Needed: 800 a year of a pivot that holds the eye of a gas spring on the arm or back of a worn load-carrying frame. The eye swings on it as the wearer moves.

- Seat: a flat aluminium face, 13 mm across at its narrowest, with a recess 8.1 mm in diameter and 1.7 mm deep, and an M5 thread in its centre.
- The spring's eye is 5 mm thick with an 8.1 mm hole. Its lower face must run 5 mm above the seat, in line with the spring's other end.
- An M5 button screw and a washer 10 mm in diameter close the top; the eye must stay free to turn.
- Force: up to 1,000 N, square to the pivot, in the middle of the eye.
- Workshop dust and sweat; the spring is taken off for service.

The thread is in aluminium and the force acts 7.65 mm above the seat, so I don't want the screw to bend. The part is therefore a sleeve that the screw only clamps. A collar 14 mm in diameter and 5 mm high lifts the eye to its level and stands on the seat. A spigot 1.5 mm long enters the recess and takes the side force, about 0.55 mm below the seat's face. The narrowest seat ends 6.5 mm from the middle, so to keep the collar from tipping, the screw must hold 1,000 × (7.65 + 0.55)/6.5 = 1,260 N, which an M5 does easily.

The journal is 7.97 mm in diameter and 5.3 mm long, which leaves the eye 0.3 mm of play under the washer. With a 5.2 mm bore its wall is only 1.4 mm. At the collar, 1,000 N × 2.65 mm bends it with 65 MPa. Steel takes that and the eye's rubbing; aluminium would wear.

It is turned from 42CrMo4 bar, bored through, and blackened. Blackening alone won't keep sweat from rusting it, so journal and collar are greased at assembly and whenever the spring is off.

The model, in OpenSCAD:

```openscad
/* Spring stud. */

$fn = 96;

LEAD = 0.4;  // lead-in of bores and shafts
RUN = 0.03;
FITTED = 0.2;  // the bore is so much over the screw

STUD_D = 8;
STUD_EYE = 5;
STUD_SPIGOT = 1.5;
STUD_COLLAR = [14, 5];
STUD_SCREW = 5;
EYE_PLAY = 0.3;
STUD_R = (STUD_D - RUN) / 2;

top = STUD_COLLAR[1] + STUD_EYE + EYE_PLAY;
eps = 0.01;

STUD_OUTSIDE = [
    [STUD_R - LEAD, -STUD_SPIGOT],
    [STUD_R, LEAD - STUD_SPIGOT],
    [STUD_R, 0],
    [STUD_COLLAR[0] / 2, 0],
    [STUD_COLLAR[0] / 2, STUD_COLLAR[1]],
    [STUD_R, STUD_COLLAR[1]],
    [STUD_R, top - 0.2],
    [STUD_R - 0.2, top]
];

module shaft(outside) {
    rotate_extrude()
        polygon(concat([[0, outside[0][1]]], outside, [[0, outside[len(outside) - 1][1]]]));
}

difference() {
    shaft(STUD_OUTSIDE);
    translate([0, 0, -STUD_SPIGOT - eps])
        cylinder(d = STUD_SCREW + FITTED, h = top + STUD_SPIGOT + 2 * eps);
}
```
